At the bottom of a lifting arm hangs a bar that slides under cartons. This piece joins the two. Datum: the arm's centre line; x toward the bar, y along it.

- Arm: its end is 200 mm in x and 160 in y, with M10 threads at x = ±86, y = ±48.
- Bar: below this piece, 80 mm wide, middle at x = 65. Two T-slots with M8 nuts run along its top, 40 mm apart.
- Cartons lie on the bar's top from 165 mm outward on both sides; keep clear of them.
- Load: 490 N down on the bar, 433 mm from the arm's middle, on either side.
- Sensor leads pass into the bar on its middle line, 94 mm from the arm's middle, through a 12 mm bush. Left and right arms need this on opposite sides.
- 120 pieces a year.

The bar is narrower than the arm but has to be held beyond it, where a hex key can get at the screws. So the plate follows the arm's outline and grows two ears over the bar, out to y = ±135. That stays 30 mm short of the cartons.

Four M8 screws at y = ±115 hold the bar. The load pulls the nearer pair with 490 x (433 + 115) / 230 = 1,167 N. Their lever to the arm's own screws is 67 mm. Even if only the ear's 80 mm width resists, 12 mm S235 sees 78 N·m / 1,920 mm³ = 41 MPa.

The M10 holes are countersunk from below, because the bar lies flat against that face. There is a 12 mm lead hole on each side, so one plate fits left and right arms.

The outline is laser cut with 6 mm corners, then drilled, countersunk and zinc plated.

CAD program (CadQuery, mm):

```python
"""Foot plate. Drawn with its underside up; the ears carry the bar."""

import cadquery as cq

ARM_W = 200
ARM_D = 160
ARM_PLATE_T = 12
BAR_W = 80
BAR_X = 65
BAR_SLOT_PITCH = 40
BAR_SCREW_Y = 115
ARM_PORTS = [(x, y) for x in (-86, 86) for y in (-48, 48)]
FOOT_BOX = (70, 55, 28)
FOOT_LEAD_Y, FOOT_LEAD_HOLE = -(ARM_D + FOOT_BOX[2]) / 2, 12
CLEAR = {4: 4.5, 5: 5.5, 6: 6.6, 8: 9, 10: 11, 12: 13.5, 16: 17.5}


def four(dx, dy, at=(0, 0)):
    """The corners of a dx by dy pattern."""
    return [(at[0] + i * dx / 2, at[1] + j * dy / 2) for i in (-1, 1) for j in (-1, 1)]


def countersunk(body, spots, d):
    """ISO 10642 seats: 2.24 d at 90 degrees."""
    return body.pushPoints(spots).cskHole(CLEAR[d], 2.24 * d, 90)


BAR_SCREWS = four(BAR_SLOT_PITCH, 2 * BAR_SCREW_Y, (BAR_X, 0))
FOOT_LEAD_WAYS = [(BAR_X, y) for y in (FOOT_LEAD_Y, -FOOT_LEAD_Y)]  # one for each hand

w, d, near, far, ear = ARM_W / 2, ARM_D / 2, BAR_X - BAR_W / 2, BAR_X + BAR_W / 2, BAR_SCREW_Y + 20
plate = (
    cq.Workplane("XY")
    .polyline([(-w, -d), (near, -d), (near, -ear), (far, -ear), (far, ear), (near, ear), (near, d), (-w, d)])
    .close()
    .extrude(ARM_PLATE_T)
    .edges("|Z")
    .fillet(6)
    .faces(">Z")
    .workplane(origin=(0, 0, 0))
)

result = (
    countersunk(plate, ARM_PORTS, 10)
    .pushPoints(BAR_SCREWS)
    .hole(CLEAR[8])
    .pushPoints(FOOT_LEAD_WAYS)
    .hole(FOOT_LEAD_HOLE)
)
```
